A small gas valve needs its flow data and rating on its barrel, readable for the valve's life. The barrel is a plain steel cylinder, 16.8 mm in diameter and 13.5 mm high. Taking its lower edge as the datum, the edge has a 0.2 mm chamfer, a flush joint line runs round at 4 mm, and a 1 mm hole centred at 8 mm must stay uncovered. The joint line should be hidden.

The marking goes on last, by hand, in a clean room, after the leak tests. It sees −10 to 80 °C and no load, and never touches the process gas. Lots add up to 2,000 a year.

A self-adhesive strip wrapped round the cylinder needs no feature on the barrel and goes on after testing. PET film stands 80 °C, and at 0.1 mm thick it bends easily round the 8.4 mm radius.

The strip is 6 mm high. Set just above the chamfer, it covers 0.2 to 6.2 mm: the joint line is hidden, and the hole, which starts at 7.5, stays open. It wraps 358 degrees, about 52.5 mm, so the ends stop 0.3 mm apart and do not ride over each other. A plain rectangle like this is cut with a simple steel-rule die, which suits small lots.

The part in CadQuery (millimetres):

```python
"""Label, as wrapped on the barrel. Z = 0 is the strip's lower edge, 0.2 mm above the barrel's."""

import cadquery as cq

BARREL_D = 16.8
LABEL_H, LABEL_T = 6, 0.1
LABEL_WRAP = 358

result = (
    cq.Workplane("XZ")
    .moveTo(BARREL_D / 2, 0)
    .rect(LABEL_T, LABEL_H, centered=False)
    .revolve(LABEL_WRAP, (0, 0, 0), (0, 1, 0))
)
```
